Inside the head of a pod opener, an upright at each side ties floor, face plate, mechanism plate and hood together. Design this upright; the same part should serve left and right.

Origin: on the floor's top, in the upright's middle plane, at the back of the face plate; y to the rear, mm.

- Floor: 9.53 thick, M5 threads at y 47.65 and 79.65, 4 mm dowels at y 19.65 and 63.65, 6 proud.
- Face plate: at y 0; M4 screws at z 8.5, 116.5 and 224.5.
- Mechanism plate: front at y 25.4, lower edge at z 39; M4 screws at z 59.5 and 189.5, a 4 mm dowel at z 124.5.
- Hood: inner face 6.65 outside the middle plane; M3 screws at y 12.65, z 14.5 and 218.5. Its rolled corner begins at z 239.

Worst load: 100 N rearward on the face plate at z 141, shared by two uprights. The latches' position depends on this part. 100 a year.

Each upright takes 50 N at z 141, and has to stay straight, since the latches hang on it. I mill it in one piece from 12.7 aluminium plate, tumble and anodise it.

It is 25.4 deep, the distance between the two plates, so both bolt directly to its edges.

The foot runs 88 to the rear. The push tips the upright about the foot's rear end with 50 x 0.141 = 7 N m, and the front screw, 40 mm from there, holds it with 175 N at most. Beside that screw's 5.5 hole, the foot's stress is 50 x 141 x 6 / (7.2 x 16²) = 23 MPa. The foot is 16 high, so M5 x 25 screws use 9 of the floor's 9.53. A 14 mm radius joins it to the upright and ends at z 30, under the mechanism plate.

Dowel holes below and behind fix the position. The hood's M3 threads go right through, so one part fits both sides. At 234.5 high, it ends below the hood's rolled corner.

CAD program (FreeCAD, mm):

```python
"""Cheek."""

from math import radians, tan

import FreeCAD as App
import Part
from FreeCAD import Vector

UP = Vector(0, 0, 1)
DOWN = Vector(0, 0, -1)
AFT = Vector(0, 1, 0)
FORE = Vector(0, -1, 0)
RIGHT = Vector(1, 0, 0)
PLATE_6 = 6.35
PLATE_10 = 9.53
PLATE_13 = 12.7
DOWEL, DOWEL_L = 4, 12  # ISO 2338; half is pressed into the plate, half slides into what it locates
DOWEL_FREE = DOWEL + 0.03
PITCH = {3: 0.5, 4: 0.7, 5: 0.8, 8: 1, 10: 1.5}  # M8 is fine
CLEAR = {3: 3.4, 4: 4.5, 5: 5.5}
FACE = 406
HEAD_FOOT = 156
FACE_BACK = FACE + PLATE_6
FLOOR_TOP = HEAD_FOOT + PLATE_10
FACE_SCREW_Z = (174, 282, 390)
HOOD_SCREW_Y, HOOD_SCREW_Z = 425, (180, 384)
CHEEK_D, CHEEK_TOP, CHEEK_FOOT_L, CHEEK_FOOT_H, CHEEK_SCREW_Y, CHEEK_DOWEL_Y = 25.4, 400, 88, 16, (460, 492), (432, 476)
MECH_SCREW_Z, MECH_DOWEL_Z = (225, 355), 290


def drilled(shape, d, depth, mouths, out=UP, point=False):
    """Holes from mouths on a face that looks along out; point: they end in the drill's cone."""
    inward = out * -1
    for m in mouths:
        mouth = Vector(*m)
        shape = shape.cut(Part.makeCylinder(d / 2, depth, mouth, inward))
        if point:
            shape = shape.cut(Part.makeCone(d / 2, 0, d / 2 / tan(radians(59)), mouth + inward * depth, inward))
    return shape


def dowelled(shape, mouths, out=DOWN):
    """Blind reamed holes that slide onto dowels."""
    return drilled(shape, DOWEL_FREE, DOWEL_L / 2 + 2, mouths, out, point=True)


def tapped(shape, m, depth, mouths, out=UP):
    """Blind threads; the tap drill goes three pitches deeper."""
    shape = drilled(shape, m - PITCH[m], depth + 3 * PITCH[m], mouths, out, point=True)
    return drilled(shape, m, depth, mouths, out)


def tapped_through(shape, m, thickness, mouths, out=UP):
    return drilled(shape, m, thickness, mouths, out)


# Origin: the middle of its lower front edge. Joins floor, face plate, mechanism plate and hood
height = CHEEK_TOP - FLOOR_TOP
side = [(0, 0), (CHEEK_FOOT_L, 0), (CHEEK_FOOT_L, CHEEK_FOOT_H, 2), (CHEEK_D, CHEEK_FOOT_H, 14), (CHEEK_D, height), (0, height)]
points = [Vector(-PLATE_13 / 2, c[0], c[1]) for c in side]
cheek = Part.Face(Part.makePolygon(points + points[:1])).extrude(Vector(PLATE_13, 0, 0))
for y, z, radius in (c for c in side if len(c) > 2):
    corner = [e for e in cheek.Edges if e.CenterOfMass.distanceToPoint(Vector(0, y, z)) < 0.001]
    cheek = cheek.makeFillet(radius, corner)

cheek = tapped(cheek, 4, 11, [(0, 0, z - FLOOR_TOP) for z in FACE_SCREW_Z], FORE)
cheek = tapped(cheek, 4, 11, [(0, CHEEK_D, z - FLOOR_TOP) for z in MECH_SCREW_Z], AFT)
cheek = tapped_through(cheek, 3, PLATE_13, [(PLATE_13 / 2, HOOD_SCREW_Y - FACE_BACK, z - FLOOR_TOP) for z in HOOD_SCREW_Z], RIGHT)
cheek = drilled(cheek, CLEAR[5], CHEEK_FOOT_H, [(0, y - FACE_BACK, CHEEK_FOOT_H) for y in CHEEK_SCREW_Y])
cheek = dowelled(cheek, [(0, y - FACE_BACK, 0) for y in CHEEK_DOWEL_Y])
cheek = dowelled(cheek, [(0, CHEEK_D, MECH_DOWEL_Z - FLOOR_TOP)], AFT)

result = cheek
Part.show(result)
```
